Design the block that ties a drone's plug-in arm to its frame, for the two arms with clockwise rotors. Datum: x outward on the arm's axis, y toward the body's nearer end, z up.

1. It stands between decks at z = -20 and z = 18. Both have M3 clearance holes at (119, 17.5), (101, 34), (79, 16), (66, 2), (77, -8.5) and (119, -14.5).
2. Two 3 mm dowels, pressed into the block at (119, ±9), place it in a reamed hole and a slot in the lower deck.
3. The arm's socket, a tube of 31 mm outside and 28 mm inside, is bonded in on the axis with its inner end at x = 118.
4. A 3 mm keying dowel enters the socket from above at x = 131.
5. An electrical receptacle, 8 mm wide and 16 mm high, floats 0.7 mm on two M3 shoulder screws at y = ±8.5, against a face at x = 114. Its wires leave downward.
6. Rotor thrust: 32 N upward at x = 426.
7. 50 a year, as light as possible.

At x = 122 the thrust makes 32 x 304 = 9.7 N m, and it must reach both decks without creep or slack. That calls for metal, and a milled 6061-T6 box is stiff for its weight.

The walls are 1.4 mm and join posts at four of the screw places; the front wall takes the other two. The box is open above and below, so a cutter reaches in from both sides and the wires have their way out. Inner corners of 4.5 mm radius allow a stout cutter for the 38 mm height. The front wall is 6 mm, because the socket loads it.

A 34 mm collar carries the bond out to x = 136. Over those 18 mm the moment acts as a couple of about 800 N, a mean of roughly 3 MPa on the glue. The bore is 31.2 mm, for a 0.1 mm glue line, and ends in a ledge that sets the socket's depth.

Two lugs, 3.5 mm thick, carry the receptacle's screws. The 9.6 mm gap between them lets it float.

CAD program (FreeCAD, mm):

```python
"""Root block B. The brief's axes are left-handed on these arms: the part is drawn with the brief's figures, then mirrored, so the result's +y points away from the body's nearer end."""

import math
import FreeCAD as App
import Part
from FreeCAD import Vector

SPLIT = -20
TOP_DECK_Z = 18
PILLAR_L = TOP_DECK_Z - SPLIT
BOX_POSTS = ((119, 17.5), (101, 34), (79, 16), (66, 2), (77, -8.5), (119, -14.5))
BOX_WALL, BOX_POST_D, BOX_FILLET, BOX_HOLE_L, BOX_COLLAR_D, BOX_COLLAR_TO = 1.4, 6, 4.5, 7, 34, 136
BOX_FRONT, BOX_BACK = BOX_POSTS[0][0] + BOX_POST_D / 2, BOX_POSTS[0][0] - BOX_POST_D / 2
ROOT_DOWELS, ROOT_DOWEL_DEPTH = [(BOX_POSTS[0][0], y) for y in (-9, 9)], 5
SOCKET_FROM = 118
SOCKET_OD = 31
SOCKET_ID = 28
DOWEL_X = 131
DOWEL_D = 3
TURNED_GLUE = 0.2
PLUG_W = 8
EAR_X = 114
EAR_Y = 8.5
FLOAT = 0.7
LUG_T, LUG_H = 3.5, 9  # the lugs that carry the receptacle
M3 = 3
M3_CORE = 2.5
X, UP, DOWN = Vector(1, 0, 0), Vector(0, 0, 1), Vector(0, 0, -1)


def bend(before, corner, after, radius):
    """Where an arc of that radius leaves and rejoins the two sides of a corner, and its middle."""
    back, on = (before - corner).normalize(), (after - corner).normalize()
    half = back.getAngle(on) / 2
    reach = radius / math.tan(half)
    return corner + back * reach, corner + (back + on).normalize() * (radius / math.sin(half) - radius), corner + on * reach


def outline(turns):
    """A face through turns (start, middle, end), anticlockwise, with straight sides between them."""
    edges = []
    for turn, following in zip(turns, turns[1:] + turns[:1]):
        if (turn[2] - turn[0]).Length > 1e-6:
            edges.append(Part.Arc(*turn).toShape())
        if (following[0] - turn[2]).Length > 1e-6:
            edges.append(Part.LineSegment(turn[2], following[0]).toShape())
    return Part.Face(Part.Wire(edges))


def inset(corners, by):
    """The same corners with every side moved inward."""
    moved = []
    for before, corner, after in zip(corners[-1:] + corners[:-1], corners, corners[1:] + corners[:1]):
        into, out = (corner - before).normalize(), (after - corner).normalize()
        moved.append(corner + Vector(-into.y - out.y, into.x + out.x, 0) * (by / (1 + into.dot(out))))
    return moved


BOX = inset([Vector(x, y, 0) for x, y in BOX_POSTS], -BOX_POST_D / 2)


def box_plan():
    """The root block from above, without its collar."""
    return outline([
        bend(BOX[k - 1], p, BOX[(k + 1) % len(BOX)], BOX_POST_D / 2) if p.x < BOX_BACK else (p, p, p)
        for k, p in enumerate(BOX)
    ])


def post_fillet(post, corner, side):
    """The fillet between a wall, which runs from corner along side, and the post: from wall to post."""
    radius = BOX_POST_D / 2
    across = post - corner
    across = across - side * across.dot(side)
    inward = Vector(across).normalize()
    run = math.sqrt((radius + BOX_FILLET) ** 2 - (BOX_FILLET - across.Length) ** 2)
    on_wall = post - across + side * run
    centre = on_wall + inward * BOX_FILLET
    on_post = post + (centre - post) * (radius / (radius + BOX_FILLET))
    middle = centre + (on_wall + on_post - centre * 2).normalize() * BOX_FILLET
    return on_wall, middle, on_post


def box_room(front):
    """The room in it, which ends at x = front."""
    walls = inset(BOX, BOX_WALL)

    def at_front(a, b):
        return a + (b - a) * ((front - a.x) / (b.x - a.x))

    upper, lower = at_front(walls[0], walls[1]), at_front(walls[-1], walls[-2])
    turns = [bend(lower, upper, walls[1], BOX_FILLET)]
    for k in range(1, len(walls) - 1):
        post, corner = Vector(*BOX_POSTS[k], 0), walls[k]
        back, on = (walls[k - 1] - corner).normalize(), (walls[k + 1] - corner).normalize()
        arriving, leaving = post_fillet(post, corner, back), post_fillet(post, corner, on)
        turns.append(arriving)
        turns.append((arriving[2], post + (back + on).normalize() * (BOX_POST_D / 2), leaving[2]))
        turns.append(leaving[::-1])
    turns.append(bend(walls[-2], lower, upper, BOX_FILLET))
    return outline(turns)


LEAD_IN = 0.5
DOWEL_HOLE, BOX_BORE, PLUG_WAY = DOWEL_D + 0.1, SOCKET_OD + TURNED_GLUE, PLUG_W + 2 * FLOAT + 0.2
hand = -1

block = box_plan().translated(Vector(0, 0, SPLIT)).extrude(UP * PILLAR_L)
for z, depth, front in ((SPLIT, -LUG_H / 2 - SPLIT, BOX_BACK), (-LUG_H / 2, LUG_H, EAR_X - LUG_T), (LUG_H / 2, TOP_DECK_Z - LUG_H / 2, BOX_BACK)):
    block = block.cut(box_room(front).translated(Vector(0, 0, z)).extrude(UP * depth))
block = block.fuse(Part.makeCylinder(BOX_COLLAR_D / 2, BOX_COLLAR_TO - BOX_FRONT, Vector(BOX_FRONT, 0, 0), X)).removeSplitter()

cuts = [
    Part.makeCylinder(BOX_BORE / 2, BOX_COLLAR_TO - SOCKET_FROM, Vector(SOCKET_FROM, 0, 0), X),
    Part.makeCone(BOX_BORE / 2 + LEAD_IN, BOX_BORE / 2, LEAD_IN, Vector(BOX_COLLAR_TO, 0, 0), -X),
    Part.makeCylinder(SOCKET_ID / 2, BOX_COLLAR_TO - EAR_X, Vector(EAR_X, 0, 0), X),
]
# The receptacle floats on two lugs, and comes out through the socket
cuts.append(Part.makeBox(LUG_T + 1, PLUG_WAY, 2 * LUG_H, Vector(EAR_X - LUG_T - 1, -PLUG_WAY / 2, -LUG_H)))
for y in (-EAR_Y, EAR_Y):
    cuts.append(Part.makeCylinder(M3 / 2, LUG_T + 1, Vector(EAR_X, y, 0), -X))
for x, y in BOX_POSTS:
    cuts.append(Part.makeCylinder(M3 / 2, BOX_HOLE_L, Vector(x, y, TOP_DECK_Z), DOWN))
    cuts.append(Part.makeCylinder(M3 / 2, BOX_HOLE_L, Vector(x, y, SPLIT), UP))
for x, y in BOX_POSTS[1:-1]:
    cuts.append(Part.makeCylinder(M3_CORE / 2, PILLAR_L, Vector(x, y, SPLIT), UP))
for x, y in ROOT_DOWELS:
    cuts.append(Part.makeCylinder(DOWEL_D / 2, ROOT_DOWEL_DEPTH, Vector(x, y, SPLIT), UP))
cuts.append(Part.makeCylinder(DOWEL_HOLE / 2, BOX_COLLAR_D, Vector(DOWEL_X, 0, 0), DOWN if hand > 0 else UP))
for tool in cuts:
    block = block.cut(tool)
block = block.removeSplitter()

result = block if hand > 0 else block.mirror(Vector(0, 0, 0), Vector(0, 1, 0))
Part.show(result)
```
